Please design the fixed foot of a robot arm, 200 a year, for a dry hall. Datum: vertical axis, underside, x forward.

Below: eight M20 at (±226,±175) and (±140,±203); 12 mm dowels at radius 248, 45° and 225°. Two M16 screw heads, 24 mm across and 16 high, stand at (0,±243) and guide the foot as it is lowered.

Above: a reducer carrier, pilot 300, seated at z 150, twelve M16 on 230 from below; its 372 mm case turns outside. Grease enters from outside. A cable tube from below has pilot 85, flange face at z 120, four M6 on 103.

Behind: a 272 × 188 socket plate at x −365, M6 at y 0/±126, z 10/180.

At x −235 a dog, 60 wide, 70 long and 67 high, slides ±37 along y between two 63 × 100 buffers. Its cover seats at z 215, M10 at (±42,±60) and (±42,±186) from the dog's centre. A buffer brings 28 kN.

Also a 6 mm gauge hole, radius 238, −135°, and an M6 earth screw inside.

Tipping moment 11 kN·m, torque 7.8 kN·m.

This piece joins a round reducer, a square bolt pattern, a cable room and an end stop, so a cored casting suits it better than a weldment. Grey iron is enough. The barrel is about 452 mm across with a 17 mm wall, and 11 kN·m stresses it by only some 5 MPa.

Four ribs run from the barrel to the foot's corners, where the bolts pull. The foot is 36 mm thick, spot-faced to 32 under the bolts. The deck keeps 30 mm between the reducer's seat and the M16 heads below it.

The end stop is a tower cast onto the rear. Its end walls are 30 mm thick. Taken as a plain cantilever, one sees 28,000 × 31.5 / (126 × 30² / 6) = 47 MPa. The buffer pockets are 22 mm wider than the buffers, which bulge when squeezed.

One core forms the hollow, and two more go under the tower's ends. Foot, deck and tower are milled, and a drilling through a cast rib leads grease in under the reducer.

The gauge hole runs only 0.8 mm from the tower's cast flank, which can stand out by more than that and would then foul the drill and the gauge. So a 16 mm counterbore leads down to the hole from the tower's top and cuts some 4 mm into the flank. It ends at z 140, 2 mm under the rib's cast top, so that the drill starts on a milled face.

The grease inlet's cast pad reaches y 229.5 at the underside, only 1.5 mm from the screw head at y 243. It too can stand out by more than that, and then the foot wouldn't go down. So the pad's lowest 20 mm are milled back to y 226, which leaves 5 mm.

CAD program (CadQuery, mm):

```python
"""Base."""

from math import asin, atan, cos, degrees, hypot, radians, sin, tan
import cadquery as cq

STOCK = 3  # machining stock on castings
LEAD_IN = 0.6
PITCH = {3: 0.5, 4: 0.7, 5: 0.8, 6: 1, 8: 1.25, 10: 1.5, 12: 1.75, 16: 2, 20: 2.5}
CLEAR = {3: 3.4, 4: 4.5, 5: 5.5, 6: 6.6, 8: 9, 10: 11, 12: 13.5, 16: 17.5, 20: 22}
CORD, GLAND_DEPTH = 2.65, 2.1


def polar(radius, angle):
    return radius * cos(radians(angle)), radius * sin(radians(angle))


def circle(diameter, count, start=None):
    """A bolt circle; it straddles its first axis unless start says otherwise."""
    start = 180 / count if start is None else start
    return [polar(diameter / 2, start + 360 * k / count) for k in range(count)]


def on_z(z, points):
    return [(x, y, z) for x, y in points]


def box(u0, u1, v0, v1, radius=0):
    return [(u0, v0, radius), (u1, v0, radius), (u1, v1, radius), (u0, v1, radius)]


def quartered(corners):
    """An outline from the corners of its first quadrant."""
    upper = corners + [(-u, *rest) for u, *rest in reversed(corners)]
    return upper + [(u, -v, *rest) for u, v, *rest in reversed(upper)]


def inset(corners, wall, least=3):
    """The corners of an anticlockwise outline, moved inward by wall."""
    moved = []
    for before, corner, after in zip(corners[-1:] + corners[:-1], corners, corners[1:] + corners[:1]):
        here = cq.Vector(*corner[:2])
        ways = here - cq.Vector(*before[:2]), cq.Vector(*after[:2]) - here
        a, b = (cq.Vector(0, 0, 1).cross(way).normalized() for way in ways)
        there = here + (a + b) * (wall / (1 + a.dot(b)))
        radius = corner[2] if len(corner) > 2 else 0
        moved.append((there.x, there.y, radius and max(radius - wall * (1 if a.cross(b).z > 0 else -1), least)))
    return moved


def outline(corners):
    """A face through corners (u, v). A third number rounds the corner."""
    points = [cq.Vector(*corner[:2]) for corner in corners]
    face = cq.Face.makeFromWires(cq.Wire.makePolygon(points, close=True))
    for u, v, radius in (corner for corner in corners if len(corner) > 2 and corner[2]):
        vertex = min(face.Vertices(), key=lambda at: hypot(at.X - u, at.Y - v))
        face = face.fillet2D(radius, [vertex])
    return face


def turned(section, on="XY", at=(0, 0, 0)):
    """A section of (diameter, z) revolved about the normal of a plane."""
    face = outline([(d / 2, *rest) for d, *rest in section]).moved(cq.Plane.named("XZ").location)
    solid = cq.Solid.revolve(face, 360, cq.Vector(0, 0, 0), cq.Vector(0, 0, 1))
    return solid.moved(cq.Plane.named(on, at).location)


def block(corners, on, at, height, draft=0, edge=0):
    """An outline drawn out along its plane's normal, with draft and a rounded far edge."""
    face = outline(corners)
    if draft:
        far = outline(inset(corners, abs(height) * tan(radians(draft)), 1)).moved(cq.Location((0, 0, height)))
        solid = cq.Solid.makeLoft([face.outerWire(), far.outerWire()], True)
    else:
        solid = cq.Solid.extrudeLinear(face, cq.Vector(0, 0, height))
    if edge:
        solid = cq.Workplane(obj=solid).faces(">Z").edges().fillet(edge).val()
    return solid.moved(cq.Plane.named(on, at).location)


def holes(spots, on, d, depth, pitch=0, spot=(), reamed=False):
    """Drilled holes that start at spots and run against the plane's normal.

    With a pitch they are tapped to depth. spot is a spot face or counterbore: diameter, and height above the hole's start.
    """
    if pitch:
        core, floor = round(d - pitch + 0.01, 1), depth + 3 * pitch
    elif reamed:
        core, floor = d - 0.3, depth + 1
    else:
        core, floor = d, depth
    section = [(0, spot[1]), spot, (spot[0], 0), (d, 0)] if spot else [(0, 0.5), (d, 0.5)]
    section += [(d, -depth)] + ([(core, -depth), (core, -floor)] if core < d else [])
    section.append((0, -floor - core / 2 / tan(radians(59))))
    return [turned(section, on, at) for at in spots]


def tapped(spots, on, size, depth):
    return holes(spots, on, size, depth, PITCH[size])


def cleared(spots, on, size, thickness, spot=()):
    return holes(spots, on, CLEAR[size], thickness + 1, 0, spot)


FOOT_BOLTS = quartered([(226, 175), (140, 203)])
BASE_PIN_TURN, BASE_PIN_D, BASE_PIN_L, BASE_PIN_SUNK = 45, 12, 32, 14  # a round and a diamond dowel locate the base
BASE_PINS = circle(496, 2, start=BASE_PIN_TURN)
FOOT = quartered([(265, 190, 30), (223, 232, 30), (112, 232, 14), (92, 204, 14)])
FOOT_T = 34
DECK_UNDER, DECK_TOP, CARRIER_SEAT = 120, 156, 150
CARRIER_D, CARRIER_RING = 300, 122
SOCKET_BOX_X, SOCKET_BOX_W, SOCKET_BOX_H = -365, 280, 190
SOCKET_PLATE_SPOTS = [(SOCKET_BOX_X, y, z) for y in (-126, 0, 126) for z in (10, 180)]
J1_TUBE_SPOTS = circle(103, 4)
STOP_R = 235
STOP_Z = 215
DOG_TRAVEL = 37
DOG_L = 70
DOG_W = 60
DOG_T = 67
DOG_BUFFER_D, DOG_BUFFER_L = 63, 100
DOG_FLOOR, DOG_REACH = STOP_Z - DOG_T - 0.5, DOG_L / 2 + DOG_TRAVEL
TOWER_W, TOWER_L, TOWER_UNDER, TOWER_RELIEF = 126, 404, 137, 384
TOWER = box(-STOP_R - TOWER_W / 2, -STOP_R + TOWER_W / 2, -TOWER_L / 2, TOWER_L / 2, 16)
DOG_COVER_SPOTS = quartered([(42, 60), (42, 186)])
BASE_EARTH = (-344, -60, 158)
J1_TUBE_PILOT = 85
SUMP = 3


def buffer_pocket(way, radius):
    """The outline of a buffer's pocket, with room to bulge."""
    y, half = way * (DOG_REACH + DOG_BUFFER_L / 2), (DOG_BUFFER_D + 22) / 2
    return box(-STOP_R - half, -STOP_R + half, y - DOG_BUFFER_L / 2, y + DOG_BUFFER_L / 2, radius)


def ribbed_barrel(z, draft):
    """A section of the base, with the four ribs that run out to the foot's corners."""
    radius, reach, half = 226 - draft, 274 - draft, 23 - draft
    root, tip = degrees(asin(half / radius)), degrees(atan(half / reach))
    barrel = cq.Workplane().moveTo(*polar(radius, 45 - root))
    for angle in (45, 135, 225, 315):
        barrel = (
            barrel.lineTo(*polar(hypot(reach, half), angle - tip))
            .lineTo(*polar(hypot(reach, half), angle + tip))
            .lineTo(*polar(radius, angle + root))
            .threePointArc(polar(radius, angle + 45), polar(radius, angle + 90 - root))
        )
    face = cq.Face.makeFromWires(barrel.close().val())
    face = face.fillet2D(16 + draft, [at for at in face.Vertices() if hypot(at.X, at.Y) < 250 and
                                      abs(hypot(at.X, at.Y) - radius) < 0.01])
    face = face.fillet2D(18 - draft, [at for at in face.Vertices() if hypot(at.X, at.Y) > 270])
    return face.outerWire().moved(cq.Location((0, 0, z)))


def round_barrel(edge):
    """Whether an edge is where the barrel and its ribs stand on the foot."""
    at = edge.Center()
    reach = 280 if abs(abs(at.x) - abs(at.y)) < 50 else 225
    return abs(at.z - FOOT_T - 2) < 0.01 and hypot(at.x, at.y) < reach


# the casting
body = (
    cq.Workplane(obj=cq.Solid.makeLoft([ribbed_barrel(-STOCK, 0), ribbed_barrel(DECK_TOP - 14, 4)], True))
    .faces(">Z").edges().fillet(11)
    .union(turned([(0, DECK_TOP - 14), (418, DECK_TOP - 14), (380, DECK_TOP - 3, 20), (330, DECK_TOP - 3),
                   (324, DECK_TOP + STOCK), (0, DECK_TOP + STOCK)]))
    .union(block(FOOT, "XY", (0, 0, -STOCK), FOOT_T + STOCK + 2, 2, 6))
)
body = body.edges().filter(round_barrel).fillet(5)

half = SOCKET_BOX_W / 2
socket_box = block([(-half, -STOCK), (half, -STOCK), (half - 4, SOCKET_BOX_H, 10), (4 - half, SOCKET_BOX_H, 10)],
                   "YZ", (SOCKET_BOX_X, 0, 0), 195)
body = body.union(socket_box.cut(block(
    [(-222, SOCKET_BOX_H + 1), (-196, DECK_TOP - 3), (-168, DECK_TOP - 20), (-168, SOCKET_BOX_H + 1)],
    "XZ", (0, half, 0), 2 * half)))

tower_h = STOP_Z + STOCK - TOWER_UNDER
relief_r = TOWER_RELIEF / 2 - 1
relief = cq.Solid.makeCone(relief_r, relief_r + (tower_h + 2) * tan(radians(1.2)), tower_h + 2,
                           cq.Vector(0, 0, TOWER_UNDER - 1), cq.Vector(0, 0, 1))
body = body.union(block(TOWER, "XY", (0, 0, TOWER_UNDER), tower_h, 1.2).cut(relief))
for way in (1, -1):
    body = body.cut(block(inset(buffer_pocket(way, 14), STOCK), "XY", (0, 0, STOP_Z + STOCK), DOG_FLOOR - STOP_Z, 2))
body = body.union(block(box(-20, 20, 185, 229.5, 6), "XY", (0, 0, -STOCK), DECK_TOP - 4, 1.5, 4))  # the pad of the grease inlet

# the room inside it
earth_x, earth_y, earth_z = BASE_EARTH
room = (
    cq.Workplane(obj=turned([
        (0, -10), (418, -10), (410, DECK_UNDER + 10, 22), (300, DECK_UNDER + 10, 8), (280, DECK_UNDER - STOCK, 5),
        (78, DECK_UNDER - STOCK), (78, DECK_TOP + 10), (0, DECK_TOP + 10)]))
    .union(block(box(-117, 117, 19, SOCKET_BOX_H - 19, 12), "YZ", (SOCKET_BOX_X - 5, 0, 0), 40))
    .union(block(box(-126, 126, 10, SOCKET_BOX_H - 10, 12), "YZ", (SOCKET_BOX_X + 22, 0, 0), 110, edge=8))
    .union(block(box(-95, 95, 14, DECK_UNDER - 5, 15), "YZ", (-240, 0, 0), 75))
    .cut(block(box(TOWER[0][0] + 8, -220, -130, 130), "XY", (0, 0, TOWER_UNDER), 60))  # the floor of the end stop
    .cut(block(box(-16, 16, 130, 215), "XY", (0, 0, DECK_UNDER + 12), -12, 10))  # the rib round the grease inlet
    .cut(block(box(earth_x, earth_x + 19, earth_y - 12, earth_y + 12, 3), "XY", (0, 0, SOCKET_BOX_H - 5),
               earth_z - SOCKET_BOX_H - 5))
)
base = body.cut(room)

# machined faces
cuts = [
    block(box(-400, 400, -250, 250), "XY", (0, 0, 0), -4 * STOCK),
    block(box(-STOP_R - TOWER_W / 2 - 5, -STOP_R + TOWER_W / 2 + 5, -TOWER_L / 2 - 10, TOWER_L / 2 + 10),
          "XY", (0, 0, STOP_Z), 4 * STOCK),
    block(box(-30, 30, -20, 20), "XZ", (0, 226, 0), -4 * STOCK),  # the inlet's cast pad passes the head of a guiding screw
]
for way in (1, -1):
    cuts.append(block(buffer_pocket(way, 11), "XY", (0, 0, DOG_FLOOR), DOG_T + 1))
    cuts.append(block(box(-30, 30, -10, 10, 9.999), "XZ", (-227, way * 154, FOOT_T + 8), -way * 80))  # the two seats under the end stop
dog_half = (DOG_W + 1) / 2
cuts.append(block(box(-STOP_R - dog_half, -STOP_R + dog_half, -DOG_REACH - 15, DOG_REACH + 15, 11),
                  "XY", (0, 0, DOG_FLOOR), DOG_T + 1))

# the seat of the J1 reducer's carrier, and the pilot of the tube below it
seat, sump = CARRIER_SEAT - DECK_TOP, CARRIER_SEAT - DECK_TOP - SUMP
cuts.append(turned([
    (0, 2 * STOCK), (340, 2 * STOCK), (340, 0),
    (CARRIER_D + 2 * LEAD_IN, 0), (CARRIER_D, -LEAD_IN), (CARRIER_D, seat),
    (114, seat), (114, sump),
    (J1_TUBE_PILOT + 2 * LEAD_IN, sump), (J1_TUBE_PILOT, sump - LEAD_IN), (J1_TUBE_PILOT, -41), (0, -41)],
    "XY", (0, 0, DECK_TOP)))
cuts.append(turned([(0, 2 * STOCK), (126, 2 * STOCK), (126, 0), (0, 0)], "YX", (0, 0, DECK_UNDER)))

# the lead-in of a bore that an O-ring enters: 30 degrees a side
cone = [(J1_TUBE_PILOT + 2 * (z + 2.5) * tan(radians(30)), z) for z in (-3.5, 0.1)]
cuts.append(turned([(0, -3.5), *cone, (0, 0.1)], "YX", (0, 0, DECK_UNDER)))

# the face O-ring's groove. ISO 3601-2, pressure from inside: the ring lies on its outer wall
gland = round(CARRIER_RING + 2 * CORD - 0.1, 1)
cuts.append(turned([(gland - 7.2, 0.1), (gland - 7.2, -GLAND_DEPTH), (gland, -GLAND_DEPTH), (gland, 0.1)],
                   "XY", (0, 0, CARRIER_SEAT)))

# holes
cuts += tapped(on_z(DECK_UNDER, J1_TUBE_SPOTS), "YX", 6, 14)
cuts += cleared(on_z(DECK_UNDER, circle(230, 12)), "YX", 16, 40, (28, 6))
cuts += holes(on_z(0, BASE_PINS), "YX", BASE_PIN_D, BASE_PIN_L - BASE_PIN_SUNK + 1, reamed=True)
cuts += holes([(0, 52, CARRIER_SEAT - SUMP)], "XY", 9, 14)
cuts += cleared(on_z(FOOT_T - 2, FOOT_BOLTS), "XY", 20, FOOT_T + 1, (40, 14))
cuts += tapped(SOCKET_PLATE_SPOTS, "ZY", 6, 12)
cuts += tapped([BASE_EARTH], "ZY", 6, 10)
cuts += tapped([(u - STOP_R, v, STOP_Z) for u, v in DOG_COVER_SPOTS], "XY", 10, 24)

# a drilling that leads grease to the outside, and the thread of its DIN 906 plug
cuts += holes([(0, 226, 134)], "ZX", 16, 17, 1.5)
cuts += holes([(0, 226, 134)], "ZX", 14.5, 172)

# the hole for the gauge by which the axis is zeroed
cuts += holes([(*polar(238, -135), DECK_TOP - 16)], "XY", 6, 12,
              spot=(16, STOP_Z - DECK_TOP + 17))  # counterbored from the tower's top, to clear its cast flank

result = cq.Workplane(obj=base.val().cut(*cuts))
```
